This part joins two folding propeller blades to a drone's motor. Measure from the rotor's axis and the motor's top face.

- Motor: four M3 threads at ±5.5 and ±11.5 mm; the 8 mm shaft stands 1.5 mm proud. Screw heads are 5.7 mm across and 1.65 mm high.
- Blades: each has an eye 20 mm across and 10 mm thick with a 10 mm bore, centred 14.5 mm out on either side, in line with the ±5.5 mm direction. They swing at least 90° each way for stowing.
- Under each eye goes a 0.5 mm washer, above it a spring washer that must be held at 0.7 mm.
- A 2 mm plate closes the top, with holes for M4 over each eye and M3 in the middle.
- At 6,000 rpm each blade pulls outward with 1.6 kN; torque is 2.8 N m.
- Rain; 3,000 a year.

The blades' pull rules this part, so each blade turns on a post in one piece with the base, milled from 7075-T6 flat bar. No pressed or screwed pin can work loose.

A post is 9.95 mm across with a 4 mm threaded hole. The pull acts 5.5 mm above the base: 1,600 N × 5.5 mm gives 93 MPa in bending, even without help from the top plate.

The base is 4 mm thick, a 34 mm disc with tangents to rounded ends. Counterbores leave 2.5 mm under the motor screws and keep their heads below the blades. A recess on the shaft's end centres the yoke.

Posts and middle boss rise to 4 + 0.5 + 10 + 0.7 = 15.2 mm. The plate is tightened on them, so the spring washers keep their height. The boss is only 6.4 mm across, to fit between the eyes, and stops the blades at 120°.

The model, in build123d:

```python
"""Blade yoke."""

import math
from build123d import *

CLEAR = {3: 3.4, 4: 4.5, 6: 6.4}  # clearance holes
DRAFT = 1
CAP_TOP = 45.5
SHAFT_D = 8
SHAFT_PILOT = 1.5
BLADE_BOLT_R, SHIM_T = 14.5, 0.5
ROOT_D, ROOT_T = 20, 10  # eye and shank are stout for a nylon moulding: 16 MPa across the eye at 6,000 rpm
PIVOT_D = 9.95
YOKE_D = 34
YOKE_T = 4
YOKE_BOSS_D = 6.4
YOKE_BOSS_TAP = 5.5
PROP_SCREWS, PROP_SCREW_SEAT, PROP_SCREW_BORE = (11, 23), 2.5, 6.5  # four M3 into the bell
BLADE_Z = CAP_TOP + YOKE_T + SHIM_T + ROOT_T / 2
WAVE_FITTED = 0.7  # 1.2 high when free
PLATE_Z = BLADE_Z + ROOT_T / 2 + WAVE_FITTED


def tan(degrees):
    return math.tan(math.radians(degrees))


def polar(r, degrees):
    return r * math.cos(math.radians(degrees)), r * math.sin(math.radians(degrees))


def corners(w, l, x=0, y=0):
    return [(x + i * w / 2, y + j * l / 2) for i in (1, -1) for j in (1, -1)]


UP = (Align.CENTER, Align.CENTER, Align.MIN)
PROP_HOLES = corners(*PROP_SCREWS)


def polygon(points, plane=Plane.XY, radius=0):
    turning = sum(a[0] * b[1] - a[1] * b[0] for a, b in zip(points, points[1:] + points[:1]))
    with BuildSketch(plane) as sketch:
        Polygon(*(points if turning > 0 else points[::-1]), align=None)
        if radius:
            fillet(sketch.vertices(), radius)
    return sketch.sketch


def both_sides(half):
    return [(x, -y) for x, y in half[::-1]] + half


def peg(d, z0, z1, draft=DRAFT):
    """A boss or cored hole: d across at z0, narrowing toward z1."""
    with BuildPart() as part:
        revolve(polygon([(0, z0), (d / 2, z0), (d / 2 - abs(z1 - z0) * tan(draft), z1), (0, z1)], Plane.XZ), Axis.Z)
    return part.part


YOKE_H = PLATE_Z - CAP_TOP  # the screws are tightened on boss and posts; a wave washer gives each blade its friction
FLANK_ANGLE = math.degrees(math.acos((YOKE_D - ROOT_D) / 2 / BLADE_BOLT_R))
YOKE_FLANK = [(BLADE_BOLT_R + polar(ROOT_D / 2, FLANK_ANGLE)[0], polar(ROOT_D / 2, FLANK_ANGLE)[1]), polar(YOKE_D / 2, FLANK_ANGLE)]  # a tangent from an end to the middle disc

with BuildPart() as part:
    with BuildSketch():
        Circle(YOKE_D / 2)
        with GridLocations(2 * BLADE_BOLT_R, 0, 2, 1):
            Circle(ROOT_D / 2)
        with PolarLocations(0, 2):
            add(polygon(both_sides(YOKE_FLANK)))
    extrude(amount=YOKE_T)
    Cylinder(YOKE_BOSS_D / 2, YOKE_H, align=UP)
    with GridLocations(2 * BLADE_BOLT_R, 0, 2, 1):
        Cylinder(PIVOT_D / 2, YOKE_H, align=UP)
        Hole(2)
    with Locations(*[(x, y, YOKE_T) for x, y in PROP_HOLES]):
        CounterBoreHole(CLEAR[3] / 2, PROP_SCREW_BORE / 2, YOKE_T - PROP_SCREW_SEAT)
    add([peg(SHAFT_D, 0, SHAFT_PILOT + 0.4, 0), peg(3, YOKE_H, YOKE_H - YOKE_BOSS_TAP, 0), peg(2.5, YOKE_H, YOKE_H - YOKE_BOSS_TAP - 2, 0)], mode=Mode.SUBTRACT)

result = part.part
```
